At the carriage, the right wall of a cable drag chain ends in this fitting. Millimetres from its pin: x toward the carriage, y toward the bend's centre, z outward from mid-wall.

Requirements:
- Turn 0.05–50° in the last link's ear (z above 0, radius 22.5): 12.3 socket; three pockets to z 2.7, radii 9.6–18.9, at 170.05–240° and every 120°.
- Take a pin from outside: shank 7, head underside at z 3.2, barbs 8.1 across at z −2.9.
- Take M5 bolts at z 2, washers 10 across: top and bottom, 10.5 and 28.5 from the end; end face, y ±8.5. Steel bushes: 6.75 across, 4.48 long, flange 8.6 × 0.7.
- Hold crossbars at x 23.2, cable faces y ±15: lips 9 apart, 1.5 thick, 5.2 long; windows 10.6 × 5.5, centred 7.75 from the wall.
- Cable space begins at z −4.5.
- Bear 150 N and 1.5 N·m; oil mist; 30,000 yearly.

The last link covers this bracket's ear from outside, so the ear fills only the inner half of the wall and everything that enters the link stands up from it. A 12 mm journal runs in the socket with 0.3 mm of play. Three 20° lugs travel in the pockets and stop at both ends of the swing; 1.5 N·m puts 35 N on each.

The journal is hollow. Its 7.2 mm bore passes the pin's shank and opens into an 8.6 mm seat, where the barbs spring out behind a shoulder.

I mould it in PA6-GF30, with slides for the bolt holes and keys. Behind the ear the wall ramps up to an 11 mm block. Its pocket is open to the outside, and the floor lies 5.1 mm from the bolt axes, so a washer fits. The frame around it is 4.4 mm thick and takes the bushes in 6.7 mm holes.

Hollows between the lugs, and a groove at the ear's root, thin the heavy places.

The part in CadQuery (millimetres):

```python
"""Right moving bracket."""

from math import atan2, cos, degrees, hypot, radians, sin, sqrt, tan

import cadquery as cq

PITCH = 46.4
HEIGHT = 45
INSIDE_H, INSIDE_W = 30, 50
DRAFT, RIB_DRAFT = 1, 0.5
EDGE_R, HOLLOW_R, ROOT_R = 0.4, 0.7, 0.3
PLAY, SNAP_PLAY, SWING_GAP = 0.3, 0.1, 0.4
HALF_WALL = 4.5
EAR_R = HEIGHT / 2
LAP_R = EAR_R + SWING_GAP
HORN_X, HORN_R = 15, 1.5
PAD_H = 0.5
NOTCH_W, NOTCH_DEPTH, NOTCH_ANGLE = 6, 1.5, 225
DIMPLE_D, DIMPLE_DEPTH, DIMPLES_AT = 3, 0.2, ((0, -13.5), (9.5, 13))  # where the ejectors bear
GATE_FLAT = 0.5  # keeps the gate's stub out of the running gap
JOURNAL_D, BORE_D = 12, 7.2
SEAT_D, SEAT_DEPTH = 8.6, 1.7  # room for the pin's barbs, depth
SHOULDER_Z = SEAT_DEPTH - HALF_WALL
LUGS, LUG_ANGLE, LUG_RADII, LUG_H = 3, 20, (10, 18.5), 2.4
LUG_FOOT, EAR_HOLLOW = LUG_ANGLE + 6, 1.8
HEAD_H = 1.6
HEAD_SUNK = 0.2
HEAD_Z = HALF_WALL + PAD_H - HEAD_SUNK - HEAD_H
BAR_H = 7.2
DECK_T = 1.5
WINDOW_L = 5.5
WINDOW_Y = 17.25
JAW_Y = 19.5
JAW_GAP = 9
LIP_T = 1.5
LEDGE_L, LEDGE_SUNK = 11.5, 0.5
LEDGE_Y = (INSIDE_H / 2 + LEDGE_SUNK, INSIDE_H / 2 + BAR_H - DECK_T)
CATCH, PINCH, LEDGE_LAND, LEDGE_LEAD = 0.5, 0.05, 0.6, 10
NECK_W = JAW_GAP + PINCH
LEDGE_W = NECK_W + 2 * CATCH
GUSSET_L, GUSSET_PITCH, GUSSET_TAPER = 4.5, 3.5, 3
BRACKET_KEY_W = 8
KEY_H = 1.4
KEY_FROM = INSIDE_W / 2 - WINDOW_Y - WINDOW_L / 2 + PLAY / 2
KEY_L = WINDOW_L - PLAY
CORE_W, CORE_H, CORE_Y, CORE_FLOOR = 6.6, 2.6, 17.9, 3
BRACKET_L, BRACKET_T, CORNER_R = 60, 11, 1
FRAME_Z = BRACKET_T - HALF_WALL
FRAME_T, POCKET_FROM = 4.4, 24.5
FLOOR_T = 1.4  # clears an ISO 7089 M5 washer and the corners of an ISO 4032 nut
RAMP = (19, 23)
BRACKET_CORE_W = 3.6
GROOVE_R, GROOVE_ARC, GROOVE_W = 21.4, 76, 2.4
GROOVE_FLOOR = -EAR_HOLLOW
BOLT_END, BOLT_PITCH, BOLT_ACROSS = 10.5, 18, 63  # M5 bolts at 4 N m, through the top, bottom or end face
END_BOLT_PITCH = 17
WALL_Z = INSIDE_W / 2 + HALF_WALL
BOLT_Z = BOLT_ACROSS / 2 - WALL_Z
BUSH_HOLE_D = 6.7


def drafted(outline, start, end, angle=DRAFT, rim=0):
    """The outline drawn from one height to another, narrowing on the way, with its far rim rounded."""
    prism = (
        cq.Workplane("XY", origin=(0, 0, start))
        .placeSketch(outline)
        .extrude(end - start, taper=angle)
    )
    if rim:
        prism = prism.faces(">Z" if end > start else "<Z").edges().fillet(rim)
    return prism


def disc(diameter, at=(0, 0)):
    return cq.Sketch().push([at]).circle(diameter / 2)


def rounded_rect(length, width, radius, at=(0, 0)):
    return cq.Sketch().push([at]).rect(length, width).reset().vertices().fillet(radius)


def polar(radius, angle):
    return (radius * cos(radians(angle)), radius * sin(radians(angle)))


def turned(body, angle):
    """The body turned about the pin."""
    return body.rotate((0, 0, 0), (0, 0, 1), angle)


def sector(start, arc):
    """A ring sector about the pin, for a stop lug or a hollow."""
    r0, r1 = LUG_RADII
    return (
        cq.Sketch()
        .segment(polar(r0, start), polar(r1, start))
        .arc(polar(r1, start + arc / 2), polar(r1, start + arc))
        .segment(polar(r0, start + arc))
        .arc(polar(r0, start + arc / 2), polar(r0, start))
        .assemble()
        .vertices()
        .fillet(HOLLOW_R)
    )


def rim_cut(angle, depth, width, face_z):
    """A shallow notch or flat in the rim of the ear at the origin."""
    notch = rounded_rect(2 * depth, width, EDGE_R, (EAR_R, 0))
    return turned(drafted(notch, face_z, 0), angle)


def inner_leaf(outline):
    """Inner half of the wall. Its ear, at the origin, carries the journal and the stop lugs."""
    room = (
        cq.Workplane("XY")
        .circle(LAP_R)
        .extrude(-PLAY / 2)
        .union(cq.Workplane("XY").rect(2 * HORN_X, 2 * HEIGHT).extrude(-PLAY / 2))
    )
    leaf = drafted(outline, 0, -HALF_WALL, rim=EDGE_R).cut(room)

    lug = drafted(sector(180 - LUG_ANGLE / 2, LUG_ANGLE), -PLAY / 2, LUG_H, rim=EDGE_R)
    for i in range(LUGS):
        leaf = leaf.union(turned(lug, i * 360 / LUGS))
    leaf = leaf.union(drafted(disc(JOURNAL_D), -PLAY / 2, HEAD_Z, RIB_DRAFT, EDGE_R))
    lap_face = leaf.faces("|Z").filter(lambda f: abs(f.Center().z + PLAY / 2) < 0.01).val()
    roots = [edge for wire in lap_face.innerWires() for edge in wire.Edges()]
    leaf = leaf.newObject(roots).fillet(ROOT_R)

    # hollows between the lugs keep the wall even
    hollow = drafted(sector(180 + LUG_FOOT / 2, 360 / LUGS - LUG_FOOT), 0, -EAR_HOLLOW)
    for i in range(LUGS):
        leaf = leaf.cut(turned(hollow, i * 360 / LUGS))

    dimples = (
        cq.Workplane("XY", origin=(0, 0, -HALF_WALL))
        .pushPoints(DIMPLES_AT)
        .circle(DIMPLE_D / 2)
        .extrude(DIMPLE_DEPTH)
    )
    return (
        leaf.cut(drafted(disc(BORE_D), SHOULDER_Z, HEAD_Z, -RIB_DRAFT))
        .cut(drafted(disc(SEAT_D), -HALF_WALL, SHOULDER_Z))
        .cut(rim_cut(NOTCH_ANGLE, NOTCH_DEPTH, NOTCH_W, -HALF_WALL))
        .cut(rim_cut(180, GATE_FLAT, EAR_R, -HALF_WALL))
        .cut(dimples)
    )


def ledge_head():
    """Section of a ledge's head: square shoulders for the bar's lips, and flanks that lead them in."""
    shoulder, land = INSIDE_H / 2 + LIP_T + SNAP_PLAY, LEDGE_W / 2
    top = land - (LEDGE_Y[1] - shoulder - LEDGE_LAND) * tan(radians(LEDGE_LEAD))
    flank = [(land, shoulder), (land, shoulder + LEDGE_LAND), (top, LEDGE_Y[1])]
    return cq.Sketch().polygon([*flank, *[(-x, y) for x, y in reversed(flank)], flank[0]])


def ledges(x, key_w):
    """Both ledges of a plate. Each has a key that stands in a bar's window, between two ramps for a screwdriver."""
    neck = (
        cq.Sketch()
        .push([(0, sum(LEDGE_Y) / 2)])
        .rect(NECK_W, LEDGE_Y[1] - LEDGE_Y[0])
        .reset()
        .vertices(">Y")
        .chamfer((NECK_W - key_w) / 2 - SNAP_PLAY)
        .reset()
        .vertices("<Y")
        .fillet(EDGE_R)
    )
    key = rounded_rect(key_w, 2 * KEY_H, EDGE_R, (0, LEDGE_Y[1]))
    ledge = (
        drafted(neck, -HALF_WALL, -HALF_WALL - LEDGE_L, RIB_DRAFT)
        .union(drafted(ledge_head(), -HALF_WALL, JAW_Y - WALL_Z, RIB_DRAFT))
        .union(drafted(key, -HALF_WALL - KEY_FROM, -HALF_WALL - KEY_FROM - KEY_L, RIB_DRAFT))
    )
    for gusset_x in (-GUSSET_PITCH / 2, GUSSET_PITCH / 2):
        gusset = disc(2 * LEDGE_SUNK, (gusset_x, LEDGE_Y[0]))
        ledge = ledge.union(drafted(gusset, -HALF_WALL, -HALF_WALL - GUSSET_L, GUSSET_TAPER))
    return ledge.mirror("XZ", union=True).translate((x, 0, 0))


def corings(width, face_z):
    """Blind holes from the ledges' tips, inside the crossbars, into the thick of the wall behind them."""
    start = -HALF_WALL - LEDGE_L
    return (
        cq.Workplane("XY", origin=((PITCH - CORE_W + width) / 2, CORE_Y, start))
        .slot2D(width, CORE_H)
        .extrude(face_z - CORE_FLOOR - start, taper=RIB_DRAFT)
        .mirror("XZ", union=True)
    )


def bracket_pocket():
    """The room for bolt heads and nuts, open to the outside."""
    pocket = rounded_rect(
        BRACKET_L - FRAME_T - POCKET_FROM,
        HEIGHT - 2 * FRAME_T,
        HOLLOW_R,
        ((POCKET_FROM + BRACKET_L - FRAME_T) / 2, 0),
    )
    return drafted(pocket, FRAME_Z, FLOOR_T - HALF_WALL, RIB_DRAFT)


def root_groove():
    """Cores out the thick root of a bracket's ear, from its hidden face."""
    r0, r1 = GROOVE_R - GROOVE_W / 2, GROOVE_R + GROOVE_W / 2
    half = GROOVE_ARC / 2
    tip_r = hypot(GROOVE_R, GROOVE_W / 2)
    tip = half + degrees(atan2(GROOVE_W / 2, GROOVE_R))
    groove = (
        cq.Sketch()
        .arc(polar(r1, -half), polar(r1, 0), polar(r1, half))
        .arc(polar(tip_r, tip), polar(r0, half))
        .arc(polar(r0, 0), polar(r0, -half))
        .arc(polar(tip_r, -tip), polar(r1, -half))
        .assemble()
    )
    return drafted(groove, 0, GROOVE_FLOOR)


whole = (
    cq.Sketch()
    .segment((0, -EAR_R), (BRACKET_L, -EAR_R))
    .segment((BRACKET_L, EAR_R))
    .segment((0, EAR_R))
    .arc((-EAR_R, 0), (0, -EAR_R))
    .assemble()
    .vertices(">X")
    .fillet(CORNER_R)
)

# the outline cut back round the neighbour's ear, with two horns
horn_y = sqrt(LAP_R**2 - HORN_X**2)
cut_back = (
    cq.Sketch()
    .segment((HORN_X, -EAR_R), (BRACKET_L, -EAR_R))
    .segment((BRACKET_L, EAR_R))
    .segment((HORN_X, EAR_R))
    .segment((HORN_X, horn_y))
    .arc((LAP_R, 0), (HORN_X, -horn_y))
    .segment((HORN_X, -EAR_R))
    .assemble()
    .vertices(">X")
    .fillet(CORNER_R)
    .reset()
    .vertices("<X")
    .fillet(HORN_R)
)

# the frame ramps down to the thickness of the links
ramp = (
    cq.Workplane("XZ")
    .polyline([(-PITCH, HALF_WALL), (RAMP[0], HALF_WALL), (RAMP[1], FRAME_Z), (-PITCH, FRAME_Z)])
    .close()
    .extrude(HEIGHT, both=True)
)
outer = drafted(cut_back, 0, FRAME_Z, rim=EDGE_R).cut(ramp)

side_holes = (
    cq.Workplane("XZ")
    .pushPoints([(BRACKET_L - BOLT_END - k * BOLT_PITCH, BOLT_Z) for k in (0, 1)])
    .circle(BUSH_HOLE_D / 2)
    .extrude(HEIGHT, both=True)
)
end_holes = (
    cq.Workplane("YZ", origin=(BRACKET_L, 0, 0))
    .pushPoints([(s * END_BOLT_PITCH / 2, BOLT_Z) for s in (1, -1)])
    .circle(BUSH_HOLE_D / 2)
    .extrude(FRAME_T + 1, both=True)
)

result = (
    outer.union(inner_leaf(whole))
    .union(ledges(PITCH / 2, BRACKET_KEY_W))
    .cut(corings(BRACKET_CORE_W, FRAME_Z))
    .cut(bracket_pocket())
    .cut(root_groove())
    .cut(side_holes)
    .cut(end_holes)
)
```
